Under a robot's hollow base is a 176 mm opening through which its drive belt is serviced, and it needs a removable closure against dust and coolant on the pedestal. The recess round the opening is 202 mm across and 7 mm deep from the floor, with six M3 threads on a 193 mm circle. A foam ring, 177 to 186 mm across and 1.5 mm thick, lies in a 1 mm deep step in the recess's face. Nothing rests on the closure, and no part of it or its screws may touch the floor. The robot is made 300 times a year.

It only has to press a foam ring flat, so a plain laser-cut disc does. I choose 5052 aluminium, which stands coolant without paint.

The disc is 201 mm across and drops into the recess with half a millimetre to spare all round. Outside the foam it seats on a metal band 7.5 mm wide. The screws can thus be pulled tight while the step fixes the foam's squeeze at half a millimetre.

Two millimetres of thickness keep it flat between screws that are 97 mm apart. They also leave room below: the plate ends 5 mm above the floor, and ordinary M3 cap heads, 3 mm high, still clear it by 2 mm. So the holes are plain, 3.4 mm, with no countersinks. Six even holes let it go on in any of six positions.

CAD program (OpenSCAD, mm):

```openscad
// Floor plate.

$fn = 96;

CLEAR_3 = 3.4;
FLOOR_D = 201;
FLOOR_T = 2;
FLOOR_PCD = 193;

eps = 0.01;

// A circle of holes, the first a share of a pitch from the first axis.
module ring(pcd, count, start = 0.5) {
    for (k = [0 : count - 1])
        rotate([0, 0, 360 * (k + start) / count])
            translate([pcd / 2, 0, 0])
                children();
}

difference() {
    cylinder(d = FLOOR_D, h = FLOOR_T, $fn = 360);
    ring(FLOOR_PCD, 6)
        translate([0, 0, -eps])
            cylinder(d = CLEAR_3, h = FLOOR_T + 2 * eps);
}
```
